- The lid of a four-rotor camera craft, which also carries the propeller guards.
- Datum: centre of the seam, z up; r runs along each of the four diagonals.
- Lower half: 1.7 mm screws from below reach 3.4 mm past its bosses, which end at r 31 (z 9.5) and at r 83.5, 8.2 to each side (z 0, on a lug of the drive's frame).
- Motors: 8.5 mm cans upright at r 82.8, tops at z 15, leads out of the top. They need cooling air and mustn't creep upward.
- Drive's frame: a socket 10.5 mm across round each motor, up to z 7; a bearing tube 6.2 mm across at r 97, up to z 12.7 with its bush; and round that a ring of 14.6 mm radius, top at z 1.2, which the lid holds down.
- Rotor adapters: 4.6 mm across, turning at r 97. Propeller hubs start at z 15.4; blades sweep down to z 21.4.
- Guards: feet at z 6.2, with 1.7 mm screws down to z 1.2 at r 104.2, 6.3 to each side, heels 1.8 mm wide at r 98, 7.8 to each side, also at z 6.2, and a keel 7 x 2.6 mm at r 107.8, down to z 2.
- Wiring near the centre: up to z 11.5.
- Worst load: a 74 mJ wall bump on one guard.
- 100,000 a year.

Everything here enters from above or below, so an ABS injection moulding that opens straight, without side cores, can do it all. The wall is 1 mm. The skin is 18.5 mm high over the wiring and falls to 6 mm at the pods.

Each motor gets a cap that rises to z 18.5, about 3 mm under the blades. Four vents cut through its shoulder are open from above, so they need no side core. Two ribs inside end 0.25 mm over the can and stop it from creeping up. A tower round the adapter ends at z 14.4, 1 mm below the hub, and its 5.4 mm hole leaves 0.4 mm all round.

A guard's bump arrives as a twist on two small screws. A slot with 0.1 mm of play takes the keel, and 1 mm ribs tie the screw bosses to the pod's wall and the tower. Pilots are 1.35 mm for the 1.7 mm screws. Raised arrows show which way each rotor turns.

The model, in build123d:

```python
"""Upper shell."""

import functools
import math
from build123d import *

ARMS = (45, 135, 225, 315)
ARM = 97  # centre to rotor axis
WALL, RIB = 1.0, 1.0
DRAFT = 0.75
PANEL = 22.4  # flat square on top
POD_R = 16
RIM = [(21.8, 21.8), (26, 18.1), (31, 15.3), (36, 13.5), (42, 12), (48, 10.8), (54, 9.7), (60, 8.8), (66, 8.1), (72, 7.9), (78, 9.3), (84, 12.1), (90, 14.9), (ARM, POD_R)]
CREST = [(7.9, 7.9), (11.9, 3.9), (17.5, 0), (25, 0), (33.5, 0), (42, 0), (50.5, 0), (58.5, 0), (65.5, 0), (72, 0), (78, 0), (84, 0), (90, 0), (ARM, 0)]
BACK = [(18.5, 0.26, 0.52), (18.5, 0.26, 0.52), (18.2, 0.26, 0.52), (16.7, 0.25, 0.52), (14.8, 0.22, 0.52), (12.8, 0.17, 0.53), (10.9, 0.1, 0.54),
        (9.3, 0.04, 0.55), (8.1, 0, 0.57), (7.2, 0, 0.6), (6.6, 0, 0.66), (6.2, 0, 0.74), (6, 0, 0.82), (6, 0, 0.85)]
BELLY = [(16, 0.08, 0.7), (16, 0.08, 0.7), (15.9, 0.08, 0.7), (15.3, 0.08, 0.7), (14.3, 0.07, 0.71), (13.2, 0.05, 0.72), (12.2, 0.02, 0.74),
         (11.6, 0, 0.76), (11.5, 0, 0.78), (11.7, 0, 0.8), (12.4, 0, 0.83), (12.9, 0, 0.86), (13, 0, 0.89), (13, 0, 0.9)]
OVERRUN = 0.08  # the ribs run on past rim and crest, and are trimmed there
MODULE, PINION_TEETH, GEAR_TEETH = 0.4, 10, 61
MOTOR_X = -MODULE * (PINION_TEETH + GEAR_TEETH) / 2
MOTOR_D = 8.5
MOTOR_L = 20
MOTOR_Z = -5  # its front face, which looks down
MOTOR_TOP = MOTOR_Z + MOTOR_L
RING_R = 14.6
RING_HIGH = 1.2
RING_RESTS = (-75, 0, 75)
PILOT_D = 1.35
BOSS_D = 3.8
PILOT_L = 4
ROOT_SCREW, ROOT_SEAT = 31, 9.5
POD_SCREWS = [(-13.5, 8.2), (-13.5, -8.2)]
CAP_R, CAP_TOP, CAP_EDGE, TURRET_DRAFT = 6.8, 18.5, 1.3, 3
VENT_W, VENT_R, VENT_Z = 2.6, 4.3, 14.8
FAIRING_R, FAIRING_TOP, FAIRING_EDGE = 5.7, 11, 0.7
TOWER_R, TOWER_TOP, TOWER_HOLE = 4.9, 14.4, 5.4
ARROW_X, ARROW_R, ARROW_W, ARROW_RISE = 67, 3.4, 0.6, 0.3
FAN_X = -3.6
FAN_ANGLE = 30.5
PAD_Z = 6.2
SPOKE_TOP = 11.2
EYE_AT, EYE_D, HEEL_AT, YOKE_W = 12.5, 4.8, (1, 7.8), 1.8
EYES = [(FAN_X + EYE_AT * math.cos(math.radians(FAN_ANGLE)), side * EYE_AT * math.sin(math.radians(FAN_ANGLE))) for side in (1, -1)]
HEELS = [(HEEL_AT[0], side * HEEL_AT[1]) for side in (1, -1)]
KEEL_X = 10.8
KEEL_L = 7
KEEL_W = 2.6
KEEL_PLAY = 0.1
LENS_X = 61.5
UP = (Align.CENTER, Align.CENTER, Align.MIN)


def lean(height, draft=DRAFT):
    return abs(height) * math.tan(math.radians(draft))


def post(d, tip, root, draft=DRAFT):
    """A round boss or core pin: d across at its tip, and growing toward its root."""
    return Solid.make_cone(d / 2, d / 2 + lean(root - tip, draft), abs(root - tip), Plane((0, 0, tip), z_dir=(0, 0, root - tip)))


def pad(length, width, tip, root, corner=0, draft=DRAFT):
    """A rib, pad or pocket: length x width at its tip, and growing toward its root."""
    grow = lean(root - tip, draft)
    with BuildPart() as block:
        with BuildSketch(Plane((0, 0, root), x_dir=(1, 0, 0), z_dir=(0, 0, tip - root))):
            if 2 * corner >= width:
                SlotOverall(length + 2 * grow, width + 2 * grow)
            elif corner:
                RectangleRounded(length + 2 * grow, width + 2 * grow, corner + grow)
            else:
                Rectangle(length + 2 * grow, width + 2 * grow)
        extrude(amount=abs(root - tip), taper=draft)
    return block.part


def on_arms(*spots, out=0):
    """Each spot (x, y) or (x, y, angle) on all four arms; x counts from `out` along the arm."""
    return Locations(*[Rot(0, 0, arm) * Location((out + x, y, 0), turn[0] if turn else 0) for arm in ARMS for x, y, *turn in spots])


def on_pods(*spots):
    return on_arms(*spots, out=ARM)


def skin_rib(rim, crest, along, height, slope, full, inset):
    """One upright section of the skin, or of the face that lies `inset` within it."""
    way = (crest - rim).normalized()
    skew = abs(way.cross(along).Z)
    start, top = rim + way * (inset / skew), height - inset * math.hypot(1, slope / skew)
    width, full = (crest - start).length, full - 0.01 * inset
    poles = [start, start + way * (0.04 * full * top) + (0, 0, full * top), crest - way * (full * width) + (0, 0, top - slope * full * width), crest + (0, 0, top)]
    longer = []
    for ahead in range(4):
        points = poles
        for t in [-OVERRUN] * (3 - ahead) + [1 + OVERRUN] * ahead:
            points = [a + (b - a) * t for a, b in zip(points, points[1:])]
        longer += points
    foot = Vector(longer[3].X, longer[3].Y, longer[0].Z)
    return Wire([Edge.make_bezier(*longer), Edge.make_line(longer[3], foot), Edge.make_line(foot, longer[0])])


def skin_rows(shape):
    """Rim, crest and shape of each rib from one pod round the waist to the next, with a faired rib between every two."""
    rows = [(*rim, *crest, *rest) for rim, crest, rest in zip(RIM, CREST, shape)]
    rows += [(2 * ARM - u, v, 2 * ARM - x, *rest) for u, v, x, *rest in rows[-2:-4:-1]]
    rows = [(v, u, y, x, *rest) for u, v, x, y, *rest in rows[:0:-1]] + rows
    faired = [rows[1]]
    for a, b, c, d in zip(rows, rows[1:], rows[2:], rows[3:]):
        faired += [tuple((9 * (q + r) - p - s) / 16 for p, q, r, s in zip(a, b, c, d)), c]
    return faired


@functools.cache
def hull(side, inset=0.0, every=1):
    """The solid X above (1) or below (-1) the seam: four cheeks that meet in creases, the flat panel, and the pods' round ends.
    The loft takes one in `every` ribs; here that is all of them."""
    rows = skin_rows(BACK if side > 0 else BELLY)
    ribs = [skin_rib(Vector(row[:2]), Vector(row[2:4]), (Vector(after[:2]) - Vector(before[:2])).normalized(), *row[4:], inset) for before, row, after in zip(rows, rows[1:], rows[2:])]
    low, top = -0.2 * bool(inset), (BACK if side > 0 else BELLY)[0][0] - inset
    with BuildPart() as cheek:
        add(Solid.make_loft(ribs[::every]))
        with Locations((0, 0, low)):
            Box(ARM, ARM, top - low, align=Align.MIN, mode=Mode.INTERSECT)
    pod = Solid.revolve(cheek.faces().sort_by(Axis.X)[-1], -180, Axis((ARM, 0, 0), (0, 0, 1)))
    with BuildPart() as body:
        add(cheek.part)
        mirror(about=Plane.XZ)
        mirror(about=Plane.YZ)
        with Locations(Location((0, 0, low), 45)):
            Box(PANEL - 2, PANEL - 2, top - low, align=UP)
        with PolarLocations(0, 4):
            add(pod)
    turned = body.part.rotate(Axis.Z, ARMS[0])
    return turned if side > 0 else turned.mirror(Plane.XY)


@functools.cache
def turret(inset=0.0):
    """Motor cap, fairing and shaft tower of one pod, or the room `inset` within them."""
    foot = 2 - inset
    grow = lean(PAD_Z - foot, TURRET_DRAFT) - inset
    with BuildPart() as part:
        with BuildSketch(Plane.XY.offset(foot)):
            with BuildLine():
                wide, narrow = CAP_R - 0.3 + grow, FAIRING_R + grow
                sides = Polyline((0, narrow), (MOTOR_X, wide), (MOTOR_X, -wide), (0, -narrow))
                TangentArc(sides @ 1, sides @ 0, tangent=sides % 1)
            make_face()
        extrude(amount=FAIRING_TOP - inset - foot, dir=(0, 0, 1))
        draft(part.faces().sort_by(Axis.Z)[1:-1], Plane.XY.offset(foot), TURRET_DRAFT)
        if not inset:
            fillet(part.edges().group_by(Axis.Z)[-1], FAIRING_EDGE)
        for x, radius, top, edge in ((MOTOR_X, CAP_R, CAP_TOP, CAP_EDGE), (0, TOWER_R, TOWER_TOP, 1.2)):
            with BuildSketch(Plane.XY.offset(foot)):
                with Locations((x, 0)):
                    Circle(radius + grow)
            extrude(amount=top - inset - foot, taper=TURRET_DRAFT)
            fillet(part.edges().filter_by_position(Axis.Z, top - inset - 0.01, top - inset + 0.01).filter_by(GeomType.CIRCLE), max(edge - inset, 0.3))
    return part.part


def arrows():
    """The raised arrows that show each rotor's sense."""
    with BuildPart() as first:
        with BuildSketch(Plane.XY.offset(3)):
            with Locations(Vector(ARROW_X, 0).rotate(Axis.Z, ARMS[0])):
                Circle(ARROW_R + ARROW_W / 2)
                Circle(ARROW_R - ARROW_W / 2, mode=Mode.SUBTRACT)
                Polygon((0, 0), (-6, 8), (-6, -6), align=None, mode=Mode.SUBTRACT)
                with PolarLocations(ARROW_R, 1, 125):
                    RegularPolygon(1.1, 3, rotation=90)
        extrude(amount=10)
        add(Pos(0, 0, ARROW_RISE) * hull(1), mode=Mode.INTERSECT)
    pair = [first.part, first.part.mirror(Plane.YZ)]
    return pair + [arrow.mirror(Plane.XZ) for arrow in pair]


def guard_slot():
    return Pos(KEEL_X, 0, 0) * pad(KEEL_L + 2 * KEEL_PLAY, KEEL_W + 2 * KEEL_PLAY, RING_HIGH, PAD_Z + 1, 0.4)


with BuildPart() as ribs:  # inside one pod
    with Locations(*POD_SCREWS):
        add(post(BOSS_D, 0, PAD_Z))
    for x, y in POD_SCREWS:
        with Locations(Location((x, y), math.copysign(115, y)) * Pos(2.2, 0)):
            add(pad(4, 2.6, 0.3, PAD_Z))
    with Locations(*EYES):
        add(post(BOSS_D, RING_HIGH, PAD_Z))
    with Locations(*[Location((x, y), math.degrees(math.atan2(y, x))) * Pos(1, 0) for x, y in EYES]):
        add(pad(11, RIB, RING_HIGH + 0.3, PAD_Z))  # ties each of the guard's bosses to wall and tower
    with Locations((KEEL_X + 0.4, 0)):
        add(pad(KEEL_L + 3.2, KEEL_W + 2.2, RING_HIGH, PAD_Z, 1))
    with Locations(*[Rot(0, 0, angle) * Pos(RING_R, 0) for angle in RING_RESTS if angle]):
        add(pad(3.4, RIB, RING_HIGH, PAD_Z))
with BuildPart() as room:
    add(hull(1, WALL))
    with on_pods((0, 0)):
        add(ribs.part, mode=Mode.SUBTRACT)
    with on_arms((ROOT_SCREW, 0)):
        add([post(BOSS_D, ROOT_SEAT, CAP_TOP), pad(RIB, 32, ROOT_SEAT + 0.3, CAP_TOP, draft=0.55)], mode=Mode.SUBTRACT)
    with on_arms((LENS_X - 6, 0)):
        add(pad(RIB, 22, 5, CAP_TOP - 6, draft=0.55), mode=Mode.SUBTRACT)
    with on_pods((0, 0)):
        add(turret(WALL))
    with on_pods(*[(MOTOR_X, side * (MOTOR_D / 2 + 0.4)) for side in (1, -1)]):
        add(pad(RIB, 2.4, MOTOR_TOP + 0.25, CAP_TOP), mode=Mode.SUBTRACT)  # stops over the motor's rim
with BuildPart() as openings:  # of one pod
    with Locations((MOTOR_X, 0, VENT_Z)):
        with PolarLocations(VENT_R + 2, 4, 45):
            add(pad(4, VENT_W, 0, CAP_TOP - VENT_Z + 0.3, 0.6))
    with Locations((0, 0, TOWER_TOP - 2)):
        Cylinder(TOWER_HOLE / 2, 3, align=UP)
    with Locations(*POD_SCREWS):
        Cylinder(PILOT_D / 2, PILOT_L, align=UP)
    with Locations(*EYES):
        Cylinder(PILOT_D / 2, SPOKE_TOP, align=UP)
    add(guard_slot())
with BuildPart() as shell:
    add(hull(1))
    with on_pods((0, 0)):
        add(turret())
    with on_pods(*EYES):
        add(post(EYE_D - 0.6, PAD_Z, 4, 10))  # seats of the guard
    with on_pods(*HEELS):
        add(post(YOKE_W, PAD_Z, 5.2, 10))
    add(arrows())
    add(room.part, mode=Mode.SUBTRACT)
    with on_pods((0, 0)):
        add(openings.part, mode=Mode.SUBTRACT)
    with on_arms((ROOT_SCREW, 0)), Locations((0, 0, ROOT_SEAT)):
        Cylinder(PILOT_D / 2, PILOT_L, align=UP, mode=Mode.SUBTRACT)

result = shell.part
```
